A dart turret's head tilts in a cradle with two side plates. This is the one that holds the tilt servo. The origin is the tilt axis, x to the rear, y up.

- Servo: case 22.8 by 12.2 mm, centred at (-5.3, 0). Its ears lie on the inner face, and 2 mm screws at x = -19.2 and 8.6 run through to a bracket outside. It stalls at 0.75 N m.
- Head plate: a tenon 7 by 16 mm at (25.5, 23) and a 2 mm screw at (25.5, 8).
- Front cross-bar: M6 bolt with a 10 mm head at (-49, 12).
- Receiver mast: clamped by an M6 bolt at (43, 33). Its block must bear on this part's rear edge at x = 52, above y = 36.
- Clearance: the deck is at y = -70, with travel of 52° up and 67° down.
- The loaded head weighs 0.4 kg.
- Yearly need: 50.

Everything this part holds passes straight through it, so it is a flat laser-cut plate of 3 mm plywood.

The servo's window is 23.3 by 12.7 mm, which lets the case take its torque against the wood. The screw holes are notches 2.4 mm wide that open into the window. About 9.6 mm of plywood remains below the window and more above it.

A nose of 10 mm radius reaches forward to the cross-bar's bolt and leaves 6.8 mm of wood round its hole. At full down tilt its lowest point is 51 mm below the axis, clear of the deck.

Behind the servo the plate rises into a post. The tenon's slot is 7.3 by 16.3 mm, with 5.8 mm of wood in front of it. The screw hole 15 mm lower keeps the head plate from pulling out.

The post widens rearward into a lug that ends at x = 52 and y = 44. Its straight rear edge stops the mast's block from turning forward on its single bolt. The block touches it only above the bolt, so backward, the way the mast's weight pulls, the bolt's clamping alone holds it and must be kept tight. Outer corners are rounded to 4 mm.

CAD program (OpenSCAD, mm):

```openscad
// Right cradle side.

$fn = 96;

PLY = 3;
SLOT_PLAY = 0.2;  // widens the notches for the servo's ear screws
RUN = 0.3;
M6_HOLE = 6.4;
M2_HOLE = 2.2;
SERVO_L = 22.8;
SERVO_W = 12.2;
SERVO_AXIS = 6.1;
SERVO_PITCH = 27.8;
SERVO_PLAY = 0.5;
SERVO_MID = SERVO_AXIS - SERVO_L / 2;
NOSE = [-49, 12];
NOSE_R = 10;
CRADLE_BELLY = -16;
CRADLE_CHIN = -20;
CRADLE_THROAT = 19;
POST_FRONT = 16;
POST_TOP = 44;
// lug for the mast
LUG_REAR = 52;
LUG_FOOT = 24;
MAST_BOLT = [43, 33];
CRADLE_ROUND = 4;
PLATE_Y = 22;
FIRE_H = 74;
PLATE_T = 7;
TAB_H = 16;
TAB_Y = -51;
STEM_SCREW_Y = -66;
STEM_SCREW = [PLATE_Y + PLATE_T / 2, FIRE_H + STEM_SCREW_Y];
EPS = 0.01;


// Rounds the outer corners, then the inner ones.
module rounded(r) {
    offset(r = -r) offset(delta = r)
        offset(r = r) offset(delta = -r)
            children();
}


// Window for a micro servo whose axis is the origin, with open notches for its ear screws.
module servo_seat() {
    translate([SERVO_MID, 0]) {
        square([SERVO_L + SERVO_PLAY, SERVO_W + SERVO_PLAY], center = true);
        hull()
            for (side = [-1, 1])
                translate([side * SERVO_PITCH / 2, 0])
                    circle(d = M2_HOLE + SLOT_PLAY);
    }
}


// x runs to the rear and y up, from the tilt axis; rear lists the corners behind the post.
module cradle_outline(rear) {
    throat = [POST_FRONT, CRADLE_THROAT];
    chin = [CRADLE_CHIN, CRADLE_BELLY];
    belly = [POST_FRONT, CRADLE_BELLY];
    peak = [POST_FRONT, POST_TOP];

    difference() {
        rounded(CRADLE_ROUND) {
            hull() {
                translate(NOSE) circle(NOSE_R);
                polygon([chin, belly, throat]);
            }
            polygon(concat([chin, belly], rear, [peak, throat]));
        }
        translate(NOSE) circle(d = M6_HOLE);
        translate([PLATE_Y + PLATE_T / 2, FIRE_H + TAB_Y])
            square([PLATE_T + RUN, TAB_H + RUN], center = true);
    }
}


linear_extrude(PLY)
    difference() {
        cradle_outline([[LUG_REAR, LUG_FOOT], [LUG_REAR, POST_TOP]]);
        servo_seat();
        translate(STEM_SCREW) circle(d = M2_HOLE);
        translate(MAST_BOLT) circle(d = M6_HOLE);
    }
```
